The rear of our floor robot wipes the floor with a washable cloth, which sticks to a flat plastic frame by self-adhesive hook tape.

Datum: floor under the robot's middle, rear +y, mm. The frame's underside is at z 4. Its outline has a straight front edge at y 53, sides at x ±136 and a rear arc of radius 159 round the middle; the corners have a radius of 6. The robot's body above has a radius of 162, and the cloth must stay inside it so that it doesn't catch on furniture.

Water drips on to the cloth's back through two 10 mm holes at (±50, 84) and should spread by itself. The cloth must press lightly on the floor without lifting the drive wheels. The robot weighs 2.5 kg. Plan on 500,000 a year for new robots.

The cloth has to soak up water from two points, spread it and hold on to hook tape. A thick felt does all three, and it is cut flat from the roll with a steel-rule die.

The room under the frame is 4, and the cloth is 5 thick. It is therefore meant to be squeezed by 1 and to bear on the floor over its whole area, also where the frame is slightly warped. Cloth of 4 would only just touch.

An ordinary felt is too stiff for this. The cloth has an area of 234 cm², so 24.5 N / 0.0234 m² = 1.05 kPa under it already carries the whole robot, and common felts need several kPa to give way by a fifth. The robot's tail would ride up on its cloth, and the drive wheels, then pressed down by their springs alone, would lose part of their grip. The cloth is therefore cut from a lofty needled felt of polyester and viscose, specified to give way from 5 to 4 under 0.2 kPa at most. That is about 5 N, a fifth of the robot's weight. The drive wheels lose more, as the robot tips about its front caster: the cloth's middle lies 208 behind the caster and the wheels 115, so 4.7 N × 208 / 115 = 8.5 N comes off them, about a third of the weight. The viscose soaks up the water, and the polyester keeps the felt springy. Pressed wool felt is out, as it also shrinks in the wash. How much weight the squeeze takes off the wheels depends on the felt's softness and is to be tested.

The outline follows the frame, 1 larger all round: 274 wide, with a rear arc of radius 160 and corners of 7. The soft edge thus covers the plastic's edge, yet stays 2 inside the robot's body.

There are no holes. The drips land on the back and have to pass through the felt, which spreads them.

The part in build123d (millimetres):

```python
"""Mop cloth, of lofty needled felt that gives way from 5 to 4 under 0.2 kPa at most. As cut; its squeeze is drawn into the frame."""

import math
from build123d import *

DRAFT = 0.7
MOP_R = 159
MOP_X = 136
MOP_Y = 53
MOP_Z = 4
MOP_SQUEEZE = 1  # the cloth is so much thicker than its room, so that it bears on the floor


def prism(outline, z0, z1, draft=DRAFT, plane=Plane.XY):
    """The outline at z0, drawn to z1; it narrows on the way by the draft."""
    way = Vector(0, 0, math.copysign(1, z1 - z0))
    solid = Solid.extrude(outline.moved(Location((0, 0, z0))), way * abs(z1 - z0))
    if draft:
        walls = [face for face in solid.faces() if abs(face.normal_at().Z) < 0.5]
        solid = solid.draft(walls, Plane((0, 0, z0), z_dir=way), draft)
    return solid.moved(plane.location)


def pad(outline, z0, z1, draft=DRAFT, plane=Plane.XY):
    add(prism(outline, z0, z1, draft, plane))


def mop_plan(inset=0):
    r, x, y = MOP_R - inset, MOP_X - inset, MOP_Y + inset
    corners = [(-x, math.sqrt(r * r - x * x)), (-x, y), (x, y), (x, math.sqrt(r * r - x * x))]
    face = Face(Wire([*(Edge.make_line(a, b) for a, b in zip(corners, corners[1:])), Edge.make_three_point_arc(corners[-1], (0, r), corners[0])]))
    return face.fillet_2d(6 - inset, face.vertices())


with BuildPart() as cloth:
    pad(mop_plan(-1), 0, MOP_Z + MOP_SQUEEZE, 0)

result = cloth.part
```
